- Holds the polyurethane buffer that ends a gantry carriage's travel. One stands at each end of the beam.
- Datum: a point on the beam's flat steel seat, level with the buffer's axis. The seat runs from 27 mm on the carriage's side to 33 mm on the other.
- The buffer is 50 mm across, with an M10 stud 16 mm long. Its axis runs along the beam, 22 mm off the seat, and its back must lie 30 mm from the datum on the carriage's side.
- The seat has M8 threads 20 mm deep, 2 mm toward the carriage and 18 mm away from it, each 23 mm above and below.
- Guide rails pass 47 mm above and 59 mm below.
- Load: 12 kN along the beam, in a full-speed overrun.
- 200 a year.

The 12 kN acts 22 mm off the seat, so the block must resist 264 N m of tipping. I make it an angle: a foot under the screws and a head behind the buffer. It is milled from S235 flat bar, since a weld would sit in the most loaded corner.

The head is 16 mm thick, which takes the stud's full thread. Where it joins the 12 mm foot the lever is 10 mm, so 120 N m on a section of 64 x 16 mm gives 44 MPa. A 2 mm radius eases that corner. The foot is loaded harder. Across the nearer screws' 9 mm holes it has 46 x 12 mm left, and the load acts 16 mm off its middle, so 192 N m gives 174 MPa, and the thrust itself adds 22 MPa. The block is 42 mm deep, and S235 bar over 40 mm thick yields at 215 MPa. These 196 MPa stay under that by a factor of only 1.1. Tipping about the foot's far edge pulls each of the two nearer M8 screws with about 3.6 kN. The low foot lets short screws reach the beam, with room for their heads beside the buffer's plate. The finish is blackened.

CAD program (build123d, mm):

```python
"""Stop block."""

from collections import namedtuple
from build123d import *

RIGHT = (1, 0, 0)
BACK = (0, 1, 0)
PITCH = {3: 0.5, 4: 0.7, 5: 0.8, 6: 1, 8: 1.25, 10: 1.5, 12: 1.75, 16: 2, 20: 2.5}
CLEARANCE = {3: 3.4, 4: 4.5, 5: 5.5, 6: 6.6, 8: 9, 10: 11}
Holes = namedtuple("Holes", "kind d depth way spots through sink pitch reach", defaults=[None])


def drilled(d, depth, way, spots, sink=None):
    return Holes("drill", d, depth, way, list(spots), True, sink, None)


def cleared(m, depth, way, spots):
    return drilled(CLEARANCE[m], depth, way, spots)


def tapped(m, depth, way, spots, through=True, pitch=None, reach=None):
    return Holes("tap", m, depth, way, list(spots), through, None, pitch or PITCH[m], reach)


def pilot(h):
    """The drill that goes before the tap or reamer: its diameter and depth."""
    if h.kind == "tap":
        return round(h.d - h.pitch + 0.01, 1), h.reach or h.depth + (0 if h.through else 3 * h.pitch)
    return (h.d - 0.2, h.depth + (0 if h.through else 1.5)) if h.kind == "ream" else (h.d, h.depth)


def grid(first, second):
    return [(a, b) for a in first for b in second]


def row(pitch, count, middle=0):
    return [middle + (k - (count - 1) / 2) * pitch for k in range(count)]


STOP, STOP_Z = (60, 42, 64), 6  # an angle: its foot lies on the beam, and its head carries the buffer
STOP_HEAD, STOP_FOOT, STOP_ROOT_R, BUFFER_OUT = 16, 12, 2, 22
STOP_SCREWS = grid(row(20, 2, 8), row(46, 2, STOP_Z))
STOP_HOLES = [cleared(8, STOP_FOOT, BACK, [(x, -STOP_FOOT, z - STOP_Z) for x, z in STOP_SCREWS]), tapped(10, STOP_HEAD, RIGHT, [(-STOP[0] / 2, -BUFFER_OUT, 0)])]


def facing(point, way, across=None):
    """The place at point whose z runs along way."""
    return Plane(origin=point, x_dir=across, z_dir=way).location


def turned(profile):
    """A body of revolution about z, from (radius, z) corners."""
    with BuildPart() as body:
        with BuildSketch(Plane.XZ):
            Polygon(*profile, align=None)
        revolve(axis=Axis.Z)
    return body.part


def sink(*sets):
    """Cuts sets of holes into the piece that is being built."""
    for h in sets:
        drill, deep = pilot(h)
        profile = [(0, 0), (h.d / 2, 0), (h.d / 2, h.depth)] + [(drill / 2, h.depth), (drill / 2, deep)] * (not h.through) + [(0, deep)]
        if h.sink:
            wide, low = h.sink
            profile[1:2] = [(wide / 2, 0), (wide / 2, low), (h.d / 2, low)] if low else [(wide / 2, 0), (h.d / 2, (wide - h.d) / 2)]
        tool = turned(profile)
        add([facing(spot, h.way) * tool for spot in h.spots], mode=Mode.SUBTRACT)


(long, deep, high), root = STOP, (STOP_HEAD - STOP[0] / 2, -STOP_FOOT)
with BuildPart() as block:
    with BuildSketch() as section:
        Polygon((-long / 2, 0), (-long / 2, -deep), (root[0], -deep), root, (long / 2, -STOP_FOOT), (long / 2, 0), align=None)
        fillet(section.vertices().sort_by_distance(root)[0], STOP_ROOT_R)
    extrude(amount=high / 2, both=True)
    sink(*STOP_HOLES)

result = block.part
```
